When a door-handle pull springs back, its metal arm must land quietly and stop in the right place. The landing is the underside of a 3 mm plastic wall, just behind the end of the slot that the arm runs in.

Datum: the slot's end edge; distances run back from it along the wall.

- Wall gently curved, radius 240 mm on its outer face, with its crest 36.5 mm behind the edge; at the edge it slopes by about 9°.
- Fixing hole through the wall: 9 mm wide, centred on the slot, from 1.6 to 3.6 mm behind the edge. It runs parallel to the radius at the crest, not square to the wall.
- Slot at least 15 mm wide; arm 11 mm wide, its middle up to 1.75 mm to one side of the slot's.
- The resting arm lies 2.5 mm under the wall, pressed on with about 8 N.
- Fitted by hand from below, without glue.
- -30 to +80 °C, damp; 120,000 a year, three per handle.

The gap to the resting arm sets the cushion at 2.5 mm thick. I make it 12.5 mm wide, a little more than the arm, and run it 6 mm back under the wall. Where the arm stands furthest to one side, its edge passes the cushion's by up to 1 mm (1.75 + 5.5 - 6.25); the other 10 mm of its width still land on rubber. At the front it turns up over the slot's edge.

It has to hold without glue, so a flat stem 8 mm wide and 2 mm thick goes up through the hole. Barbs of 0.75 mm on both faces spread behind the wall, and the stem tapers above them so that it starts easily.

EPDM stays elastic in the cold and stands damp. The cushion and the stem are each one constant section along the width, so a simple two-part compression mould opens along that direction and frees the barbs without slides.

CAD program (CadQuery, mm):

```python
"""Bumper. A cushion under the end of a slot, which turns up over its edge. The barbed stem is pushed through the wall.
y = 0 is the slot's end edge and +y runs back from it; z = 0 lies 27.2 mm under the wall's outer face at that edge."""

from math import sqrt
import cadquery as cq

CORNER = 1
ROOT_R = 0.5
PLAY = 0.15
SHELL = 3  # thickness of the wall
CREST_Y = 28
CREST_Z = 30
ROOF_R = 240
SLOT_END = -8.5
BUMPER_W, BUMPER_BACK = 12.5, 1.2
CUSHION_L, CUSHION_T = 6, 2.5
DART_Y, DART_W, DART_H, DART_BARB = (1.6, 3.6), 8, 2, 0.75  # the barbed stem; y counts from the slot's end


def roof(y, under=0):
    """A point on the wall's outer face, or so far under it. Here y counts from the handle's own zero, 8.5 mm behind the slot's end."""
    return y, CREST_Z - ROOF_R + sqrt((ROOF_R - under) ** 2 - (y - CREST_Y) ** 2)


def section(*points):
    """Each point: so far behind the slot's end, and so far under the wall's outer face."""
    return cq.Workplane("YZ").polyline([(y, roof(SLOT_END + y, under)[1]) for y, under in points]).close()


(front, back), sole = DART_Y, SHELL + CUSHION_T
cushion = (
    section((-BUMPER_BACK, 0), (-BUMPER_BACK, sole), (CUSHION_L, sole), (CUSHION_L, SHELL), (-PLAY, SHELL), (-PLAY, 0))
    .extrude(BUMPER_W / 2, both=True)
    .faces("<Z").edges("|X").fillet(CORNER)
)
stem = section(
    (front, 0), (front, SHELL + CORNER), (back, SHELL + CORNER), (back, 0), (back + DART_BARB, 0), (back + DART_BARB, -ROOT_R),
    (back - ROOT_R, -DART_H), (front + ROOT_R, -DART_H), (front - DART_BARB, -ROOT_R), (front - DART_BARB, 0)
).extrude(DART_W / 2, both=True)

result = cushion.union(stem)
```
